This gear drives one track of a pool-cleaning robot from a sealed gearmotor. It runs wet, in chlorinated water, without grease.

Take the end face of the motor shaft as zero, outward positive, in mm.

- Shaft: 12 across with two flats 8 apart, exposed from −14.3 to 0, with an M4 thread in its end.
- Seal housing: ends at −14.3 and doesn't turn.
- Chassis wall: lies between 2 and 7, with a 22 mm hole on the shaft's axis.
- Driven gear: 56 teeth, module 2, 20° pressure angle, face from 12 to 20, centre 76.2 away. The pulley's web begins at 20 and turns.

The reduction is 2.8:1. Torque is 2.5 N m in steady work and 5 N m at stall, in both directions. We build 3,000 a year.

A ratio of 2.8 against 56 teeth gives 20 teeth, and a pitch diameter of 40 mm. Acetal runs in water without grease, and moulding forms teeth and flats in one shot.

The shaft ends 12 mm short of the driven gear, so a hub 25 mm long reaches back through the chassis wall. It is 19 mm across at most, which leaves about 1.5 mm all round in the 22 mm hole. Its bore covers the flats over 14 mm. With a draft of 0.55° a side it would be tight only at the shaft's end and 0.27 mm wide at the mouth, where the hub could rock. So the core has a draft of only 0.1° a side, which leaves 0.05 mm; acetal still lets go of so short a core. A 3 mm web lies on the shaft's end for an M4 screw, whose head sinks into the hub.

The teeth are 8 mm wide and stop 1 mm before the pulley's web, so 7 mm carry. Steady work puts 125 N on a tooth. Teeth with sharp roots would be only 3.2 mm thick there, 4.1 mm below the load: 6 × 125 × 4.1/(7 × 3.2²) = 43 MPa, and 86 MPa at stall, which is over acetal's strength of about 65 MPa. So they have the root that a standard rack with a tip radius of 0.76 mm (0.38 × module) generates. It makes them 3.53 mm thick at their weakest section, 3.5 mm below the load: 6 × 125 × 3.5/(7 × 3.53²) = 30 MPa. Stall doubles that to 60 MPa, which is near acetal's limit and needs a test. A ring-shaped recess keeps rim and hub at about 3 mm, so the teeth shrink evenly.

The model, in build123d:

```python
"""Pinion. Its long hub reaches through the chassis wall and takes the gearmotor's two flats. z runs outward along the shaft, whose end face lies at 180."""

import math
from build123d import *

WALL = 3
DRAFT = 1
MODULE, GEAR_W, BACKLASH = 2, 8, 0.2
RACK_TIP_R = 0.38 * MODULE  # of the standard rack that generates the roots of the teeth
PINION_TEETH = 20
RING_X = 192
PINION_X = RING_X - 1  # the pinion runs clear of the pulley's web
DRIVE_SHAFT_END = 180
DRIVE_FLATS = 8
CUT = Mode.SUBTRACT


def slope(degrees):
    return math.tan(math.radians(degrees))


def polar(radius, degrees):
    return radius * math.cos(math.radians(degrees)), radius * math.sin(math.radians(degrees))


def rect(width, height, radius=0, at=(0, 0)):
    return [(at[0] + i * width / 2, at[1] + j * height / 2, radius) for i, j in ((-1, -1), (1, -1), (1, 1), (-1, 1))]


def span(u0, u1, v0, v1, radius=0):
    return rect(abs(u1 - u0), abs(v1 - v0), radius, ((u0 + u1) / 2, (v0 + v1) / 2))


def moved_in(points, inset):
    """Each corner of a closed polygon after its sides have moved in, with its two directions and its turn (positive if convex)."""
    hand = math.copysign(1, sum(a.cross(b).Z for a, b in zip(points, points[1:] + points[:1])))
    for before, point, after in zip(points[-1:] + points[:-1], points, points[1:] + points[:1]):
        a, b = (point - before).normalized(), (after - point).normalized()
        yield point + Vector(-a.Y - b.Y, a.X + b.X) * (hand * inset / (1 + a.dot(b))), a, b, hand * math.atan2(a.cross(b).Z, a.dot(b))


def outline(corners, inset=0.0):
    """A closed wire through corners (u, v) or (u, v, radius), moved in by inset."""
    rounds = []
    for corner, (point, a, b, turn) in zip(corners, moved_in([Vector(c[0], c[1]) for c in corners], inset)):
        radius = max(corner[2] - inset * math.copysign(1, turn), 0.3) if corner[2:] and corner[2] else 0
        reach = radius * math.tan(abs(turn) / 2)
        rounds.append((point - a * reach, a, point + b * reach))
    edges = []
    for (start, way, end), (following, _, _) in zip(rounds, rounds[1:] + rounds[:1]):
        if (end - start).length > 1e-6:
            edges.append(Edge.make_tangent_arc(start, way, end))
        if (following - end).length > 1e-6:
            edges.append(Edge.make_line(end, following))
    return Wire(edges)


def prism(corners, z0, z1, draft=0.0, inset=0.0, on=Plane.XY):
    """An outline extruded from z0 to z1; its sides lean in by draft on the way."""
    foot = on.offset(z0) * outline(corners, inset)
    if not draft:
        return Solid.extrude(Face(foot), on.z_dir * (z1 - z0))
    return Solid.make_loft([foot, on.offset(z1) * outline(corners, inset + abs(z1 - z0) * slope(draft))], ruled=True)


def turned(profile, at=(0, 0), on=Plane.XY):
    """A profile of corners (r, z) revolved about the normal of a plane."""
    return (on.location * Pos(*at)) * Solid.revolve(Face(Plane.XZ * outline(profile)), 360, Axis.Z)


def post(d, z0, z1, at=(0, 0), draft=0.0, on=Plane.XY):
    """A round boss or hole: d across at z0, narrowing by draft toward z1."""
    return turned([(0, z0), (d / 2, z0), (d / 2 - abs(z1 - z0) * slope(draft), z1), (0, z1)], at, on)


def flatted(d, flat, z0, z1, flats=1, draft=0.0):
    """A round of diameter d with one or two flats at that distance from its axis."""
    return post(d, z0, z1, draft=draft) & prism(span(-d, d, -d if flats == 1 else -flat, flat), z0, z1, draft)


def gear(teeth, z0, phase=0.0, thinning=BACKLASH / 2):
    """A spur gear without its bore, 20 degrees, with a tooth at the angle phase. Arcs stand in for the involutes; the roots are those that a rack with round tips generates."""
    pitch = MODULE * teeth / 2
    base, tip, root = pitch * math.cos(math.radians(20)), pitch + MODULE, pitch - 1.25 * MODULE
    involute = lambda r: math.tan(a := math.acos(min(base / r, 1))) - a
    half = lambda r: math.degrees((math.pi * MODULE / 2 - thinning) / (2 * pitch) + involute(pitch) - involute(r))
    depth = pitch - root - RACK_TIP_R  # of the centre of the rack's tip radius, below the pitch line
    aside = (math.pi * MODULE / 2 + thinning) / 2 - depth * slope(20) - RACK_TIP_R / math.cos(math.radians(20))  # of that centre, from the middle of the rack's tooth

    def generated(angle):
        """Radius and half angle of a tooth where the rack's round tip touches it, with the normal at that angle to the pitch line."""
        roll, (u, v) = depth / slope(angle), polar(RACK_TIP_R, angle)
        x, y = roll + u, pitch - depth - v
        return math.hypot(x, y), 180 / teeth - math.degrees(math.atan2(x, y) - (roll - aside) / pitch)

    foot = [generated(angle) for angle in range(90, 10, -10)]  # from the root circle up to the involute
    edges = []
    for k in range(teeth):
        middle = phase + 360 * k / teeth
        up, down = ([polar(r, middle + side * a) for r, a in (*foot, (pitch, half(pitch)), (tip, half(tip)))] for side in (-1, 1))
        edges += [Edge.make_spline(up[:-2]), Edge.make_three_point_arc(*up[-3:]), Edge.make_line(up[-1], down[-1])]
        edges += [Edge.make_three_point_arc(*down[:-4:-1]), Edge.make_spline(down[-3::-1]), Edge.make_line(down[0], polar(root, middle + 360 / teeth - foot[0][1]))]
    return Solid.extrude(Pos(0, 0, z0) * Face(Wire(edges)), (0, 0, GEAR_W))


with BuildPart() as pinion:
    add([gear(PINION_TEETH, PINION_X, 180 / PINION_TEETH), post(19, PINION_X, 166, draft=0.6)])
    add(flatted(12, DRIVE_FLATS / 2, DRIVE_SHAFT_END, 165, 2, -0.1), mode=CUT)  # with so little draft the hub can't rock on the flats
    add([post(11.6, DRIVE_SHAFT_END + WALL, PINION_X + GEAR_W, draft=-DRAFT), post(4.4, 170, 190)], mode=CUT)
    add(turned([(9.3, PINION_X + WALL), (14.5, PINION_X + WALL), (14.8, PINION_X + GEAR_W), (9, PINION_X + GEAR_W)]), mode=CUT)

result = pinion.part
```
